This body joins the turning lens carrier of a flip-up clip-on to its spectacle clamp; 200,000 are needed a year, and they meet sweat and sun cream. From the carrier's axis at the midline (y back, z up) it takes a 1.5 mm shaft that must go in without tools and stop at 0° and 180°, its arms bending down from x = ±6.4; a 10.9 mm wide spring clip straddling that shaft; a 1.4 mm clamp wire, also fitted without tools, that lies at y = 6.2, z = −0.6 and turns 42° until its lever, leaning 52° forward, lands; the lever's 13.2 mm curl; 0.6 mm spring feet at x = ±6.2, z = −2.4; and soft pads at x = ±14.6, z = −16.3 to −8.1, with rear faces at y = 4.65. The closed clamp presses the pads with 1.7 N in all, the feet push down with up to 11 N in all as it opens, and spectacle rims stand 1 mm proud in front of the pads' rear faces.

So many snaps and seats at 200,000 a year call for one injection moulding, pulled front to back with a slide from below. The crossbar is 43.4 mm wide and 2.4 mm deep. Its back lies 1.5 mm in front of the pads' faces, which clears a 1 mm rim, and its front stops the hanging arms.

The shaft sits behind two posts, under 0.35 mm beads. Ears behind it have cradles in their heads for the raised arms. The clamp wire lies under hooks on ears and lugs, above two fingers 1 mm thick. Snapping in bends each finger 0.5 mm about 4 mm from its root: 3 × 1 × 0.5 / (2 × 4²) = 4.7 % strain. Unfilled PA6 takes that once; a glass-filled grade would crack.

A 7.4 mm wide rib stops the lever. The fixed jaws are barbed at their tips to keep the pads on. Deep walls have ½° to 1° of draft.

The part in CadQuery (millimetres):

```python
"""Base. The carrier's axis lies at y = 0, z = 42.5 (FLIP_Z)."""

from math import degrees, radians, sin, tan
import cadquery as cq

DRAFT = 1
RIVETS = [(10.25, 33), (10.9, 28)]
FLIP_Z, SHAFT_D, ARM_R = 42.5, 1.5, 3
LENS_Y = -SHAFT_D / 2
ARM_TOP, ARM_LOW = (cq.Vector(x, 0, z) for x, z in RIVETS)
ARM_WAY = (ARM_LOW - ARM_TOP).normalized()
ARM_CORNER = ARM_TOP + ARM_WAY * ((FLIP_Z - ARM_TOP.z) / ARM_WAY.z)
ARM_ANGLE = degrees(ARM_WAY.getAngle(cq.Vector(1, 0, 0)))
BEND_X = ARM_CORNER.x - ARM_R * tan(radians(ARM_ANGLE / 2))
FACE_Y = SHAFT_D / 2
PLAY = 0.2
BAR_W, BAR_Z0, BAR_Z1, ARCH_W, ARCH_Z0, ARCH_Z1 = 43.4, 38.3, 41.2, 13.2, 38.6, 38.9
BAR_T, ROOT_R = 2.4, 0.3
BACK_Y = FACE_Y + BAR_T
JOURNAL_R = (SHAFT_D + PLAY) / 2
LEDGE_W, LEDGE_Z0, LEDGE_Z1, LEDGE_BEVEL = 14.4, 39.5, FLIP_Z - JOURNAL_R, 0.6
POST_X, POST_Z = 5.7, 45.4
POST_Y, LEDGE_Y = -2.4, -4.2  # their fronts
BEAD, BEAD_H, RELIEF = 0.35, 0.9, 0.25  # the shaft snaps in between the posts' beads and the ears
STOP_Y, STOP_H = 0.35, 2.2  # the ears' heads stand forward, to cradle the raised arms
MOUTH_Y = STOP_Y - SHAFT_D  # front of the shaft's way in
WELL_W, WELL_Y0, WELL_Y1 = 7.4, POST_Y - 1, 1.7  # takes both tongues of the hinge clip
CATCH_T, CATCH_Z, CATCH_RAMP = 1.5, 39.9, 1.1  # bar across the well
CHEEK_X0, CHEEK_X1, CHEEK_BEVEL = 6.5, 6.3, 0.5  # at its foot and its top
EAR_X0, EAR_X1, EAR_Z = 6.7, 8.7, 45.7
LUG_X, LUG_Z = 11.5, 43.1
LIP_H, LIP_L = 0.1, 1.9  # the hook behind the wire, from its axis
FINGER_X0, FINGER_X1, FINGER_T = 9.7, 12.7, 1
GROOVE_W, GROOVE_Y = 2, 1.9
JAW_X, JAW_Z, JAW_ROOT, JAW_KNEE = 14.6, 27, (11.4, 14.2), 34.4
JAW_W, JAW_T, JAW_LAP = 1.8, 3.2, 1  # under the pad
BARB, BARB_H = 0.3, 1.2  # keeps the pad on
CLIP_R = 1
CLIP_T = 0.15
END_R = 4 * CLIP_T
WIRE_D = 1.4
LEVER_T, LEAN, JAW_ANGLE = 0.7, 10, 42  # sheet, forward lean at rest, opening
CURL_D = WIRE_D + 2 * LEVER_T
KNEE_H = 5.2
WIRE_X = 16.2
PIVOT_Z = 41.9
PIVOT_Y = 6.2
SEAT_R = (WIRE_D + PLAY) / 2
SPRING_D = 0.6
COIL_R = 1.9
FOOT_Z = (COIL_R - (SPRING_D + CURL_D) / 2) * sin(radians(45)) - COIL_R
GROOVE_Z = PIVOT_Z + FOOT_Z - SPRING_D / 2
FACE = cq.Plane.named("XZ", (0, FACE_Y, 0))


def span(u0, u1, v0, v1):
    """The corners of a rectangle, from its sides."""
    return [(u0, v0), (u1, v0), (u1, v1), (u0, v1)]


def outline(points):
    """A sketch of the polygon through the points."""
    return cq.Sketch().polygon([*points, points[0]])


def drafted(points, depth):
    """A polygon on the face, extruded backwards with sharp, drafted sides."""
    front = cq.Wire.makePolygon([cq.Vector(x, FACE_Y, z) for x, z in points], close=True)
    back = front.offset2D(-depth * tan(radians(DRAFT)), "intersection")[0]
    return cq.Workplane(obj=cq.Solid.makeLoft([front, back.translate(cq.Vector(0, depth, 0))], True))


# ear, with a cradle for the raised arm in its head, and the lug that lengthens its hook
base = (
    cq.Workplane(FACE)
    .polyline(span(EAR_X0, EAR_X1, LEDGE_Z0, EAR_Z)).close()
    .extrude(FACE_Y - PIVOT_Y - LIP_L, taper=DRAFT)
    .edges(">Y").edges(">Z").fillet(1.5)
)
head = (
    cq.Workplane(FACE)
    .polyline(span(EAR_X0, EAR_X1, FLIP_Z, EAR_Z)).close()
    .extrude(FACE_Y - STOP_Y)
)
cradle = (
    cq.Workplane("YZ", origin=(BEND_X, 0, FLIP_Z))
    .circle(SHAFT_D / 2)
    .revolve(ARM_ANGLE, (0, ARM_R, 0), (-1, ARM_R, 0))
)
lug = (
    cq.Workplane("XZ", origin=(0, PIVOT_Y + LIP_H, 0))
    .placeSketch(outline(span(EAR_X1 - PLAY, LUG_X, PIVOT_Z, LUG_Z)).vertices(">X and >Y").fillet(0.35))
    .extrude(PLAY - WIRE_D)
)
base = base.union(head).cut(cradle).union(lug)

# seat for the wire, open below, with a ramp under its lip
wire_seat = (
    outline([(-SEAT_R, 0), (-SEAT_R, -BAR_T), (LIP_L, -BAR_T), (LIP_L, SEAT_R), (SEAT_R + PLAY, LIP_H), (0, LIP_H)])
    .circle(SEAT_R)
    .clean()
)
base = base.cut(cq.Workplane("YZ", origin=(0, PIVOT_Y, PIVOT_Z)).placeSketch(wire_seat).extrude(WIRE_X))

# springy finger under the wire: it gives as the wire passes the lip
finger = (
    cq.Workplane("XZ", origin=(0, BACK_Y - PLAY, 0))
    .polyline(span(FINGER_X0, FINGER_X1, PIVOT_Z - SEAT_R - FINGER_T, PIVOT_Z - SEAT_R)).close()
    .extrude(BACK_Y - PIVOT_Y - LIP_L, taper=DRAFT / 2)
)
base = base.union(finger)

# fixed jaw, with a deeper foot that is barbed at its tip
x0, x1 = JAW_X - JAW_W / 2, JAW_X + JAW_W / 2
jaw = drafted(
    [(x0, JAW_KNEE), (x0, JAW_KNEE - JAW_LAP), (x1, JAW_KNEE - JAW_LAP), (x1, JAW_KNEE),
     (JAW_ROOT[1], ARCH_Z1), (JAW_ROOT[0], ARCH_Z1)],
    BAR_T,
)
foot = drafted(
    [(x0, JAW_Z), (x1, JAW_Z), (x1 + BARB, JAW_Z + BARB_H), (x1, JAW_Z + BARB_H), (x1, JAW_KNEE),
     (x0, JAW_KNEE), (x0, JAW_Z + BARB_H), (x0 - BARB, JAW_Z + BARB_H)],
    JAW_T,
)
base = base.union(jaw.union(foot))

# post in front of the journal, ending in a bevelled cheek
post = (
    cq.Workplane("YZ", origin=(WELL_W / 2, 0, 0))
    .placeSketch(outline(span(POST_Y, 0, LEDGE_Z1 - PLAY, POST_Z)).vertices("<X and >Y").fillet(CLIP_R))
    .extrude(POST_X - WELL_W / 2)
)
inner = (
    outline(span(POST_Y - CLIP_T, 0, LEDGE_Z1 - PLAY, POST_Z + CLIP_T))
    .vertices("<X and >Y").fillet(CLIP_R + CLIP_T)
)
outer = (
    outline(span(POST_Y + CHEEK_BEVEL, 0, -JOURNAL_R - PLAY, POST_Z - FLIP_Z - PLAY))
    .vertices("<X and >Y").fillet(0.5)
)
inner_plane = cq.Plane.named("YZ", (POST_X, 0, 0))
outer_plane = cq.Plane((CHEEK_X0, 0, FLIP_Z), (0, 1, 0), (POST_Z - FLIP_Z, 0, CHEEK_X0 - CHEEK_X1))
cheek = (
    cq.Workplane("XY")
    .placeSketch(inner.moved(inner_plane.location), outer.moved(outer_plane.location))
    .loft()
)
base = base.union(post.union(cheek)).mirror("YZ", union=True)

# crossbar, arched over the spectacles' bridge and raised between the ears
bar = (
    cq.Workplane(FACE)
    .placeSketch(outline(span(-BAR_W / 2, BAR_W / 2, BAR_Z0, BAR_Z1)).vertices().fillet(0.5))
    .extrude(-BAR_T, taper=DRAFT)
)
rise = (
    cq.Workplane(FACE)
    .polyline(span(-LEDGE_W / 2, LEDGE_W / 2, LEDGE_Z0, LEDGE_Z1)).close()
    .extrude(-BAR_T, taper=DRAFT)
)
arch = (
    cq.Workplane("XZ", origin=(0, BACK_Y, 0))
    .moveTo(-ARCH_W / 2, ARCH_Z0)
    .threePointArc((0, ARCH_Z1), (ARCH_W / 2, ARCH_Z0))
    .lineTo(EAR_X0, BAR_Z0)
    .lineTo(-EAR_X0, BAR_Z0)
    .close()
    .offset2D(BAR_T * tan(radians(DRAFT)), "intersection")
    .extrude(BAR_T, taper=DRAFT)
)
base = base.union(bar.union(rise).cut(arch))


# rounded roots of the jaws and fingers
def is_root(edge):
    """Whether a jaw or a finger meets the crossbar at this edge."""
    c = edge.Center()
    return (
        FINGER_X0 < abs(c.x) < JAW_X
        and FACE_Y + PLAY < c.y < BACK_Y + PLAY
        and BAR_Z0 - PLAY < c.z < PIVOT_Z - SEAT_R - FINGER_T + PLAY
    )


base = base.edges().filter(is_root).fillet(ROOT_R)

# groove for each spring's foot
groove = (
    cq.Workplane("XZ", origin=(0, GROOVE_Y, 0))
    .polyline(span(EAR_X0 - GROOVE_W, EAR_X0, GROOVE_Z, FLIP_Z)).close()
    .extrude(-BAR_T)
)
base = base.cut(groove).cut(groove.mirror("YZ"))

# stop, on which the pressed lever lands
stop = (
    cq.Workplane("YZ")
    .polyline(span(WELL_Y1 - PLAY, BACK_Y, BAR_Z1, POST_Z)).close()
    .extrude(WELL_W / 2, both=True)
)
lever = (
    cq.Workplane("YZ", origin=(0, PIVOT_Y, PIVOT_Z))
    .transformed(rotate=(0, 0, LEAN + JAW_ANGLE))
    .polyline(span(WIRE_D / 2, KNEE_H, 0, KNEE_H + 1)).close()
    .extrude(WELL_W, both=True)
)
base = base.union(stop.cut(lever))

# ledge under the shaft
ledge = (
    cq.Workplane(FACE)
    .placeSketch(outline(span(-LEDGE_W / 2, LEDGE_W / 2, LEDGE_Z0, LEDGE_Z1)).vertices(">Y").fillet(0.5))
    .extrude(FACE_Y - LEDGE_Y, taper=DRAFT / 2)
    .faces("<Y").edges().fillet(0.2)
)
bevels = (
    cq.Workplane("XY")
    .pushPoints([(-LEDGE_W / 2, LEDGE_Y), (LEDGE_W / 2, LEDGE_Y)])
    .polygon(4, 2 * LEDGE_BEVEL)
    .extrude(LEDGE_Z1)
)
base = base.union(ledge.cut(bevels))

# the shaft's seat in the posts, and its way in from above
top = EAR_Z - FLIP_Z + PLAY
seat = (
    outline([(0, -JOURNAL_R), (FACE_Y + RELIEF, -JOURNAL_R), (FACE_Y + RELIEF, BEAD_H), (STOP_Y, STOP_H), (STOP_Y, top),
             (MOUTH_Y, top), (MOUTH_Y, STOP_H), (LENS_Y + BEAD, BEAD_H), (LENS_Y + BEAD, 0)])
    .vertices("(>X or >>X[-2]) exc >Y").fillet(JOURNAL_R)
    .reset()
    .push([(LENS_Y + JOURNAL_R, 0)]).circle(JOURNAL_R)
    .reset()
    .clean()
)
base = base.cut(cq.Workplane("YZ", origin=(0, 0, FLIP_Z)).placeSketch(seat).extrude(EAR_X1, both=True))

# well between the posts, its mouth under the ledge, and the catch across it
well = (
    cq.Workplane("YZ")
    .polyline([(WELL_Y0, BAR_Z0), (WELL_Y1, BAR_Z0), (WELL_Y1, LEDGE_Z0), (WELL_Y1 - PLAY / 2, EAR_Z), (WELL_Y0, EAR_Z)])
    .close()
    .extrude(WELL_W / 2, both=True)
)
mouth = (
    cq.Workplane("YZ")
    .placeSketch(outline(span(FACE_Y, WELL_Y1, BAR_Z0, LEDGE_Z0)).vertices(">X and >Y").fillet(2 * ROOT_R))
    .extrude(EAR_X0, both=True)
)
catch_profile = (
    outline([(POST_Y, CATCH_Z), (POST_Y + CATCH_T, CATCH_Z), (POST_Y + CATCH_T, LEDGE_Z1 + CATCH_RAMP),
             (POST_Y + CATCH_RAMP, LEDGE_Z1 + CATCH_RAMP), (POST_Y, LEDGE_Z1)])
    .vertices("<X and <Y").fillet(END_R)
)
catch = cq.Workplane("YZ").placeSketch(catch_profile).extrude(WELL_W / 2, both=True)

result = base.cut(well).cut(mouth).union(catch)
```
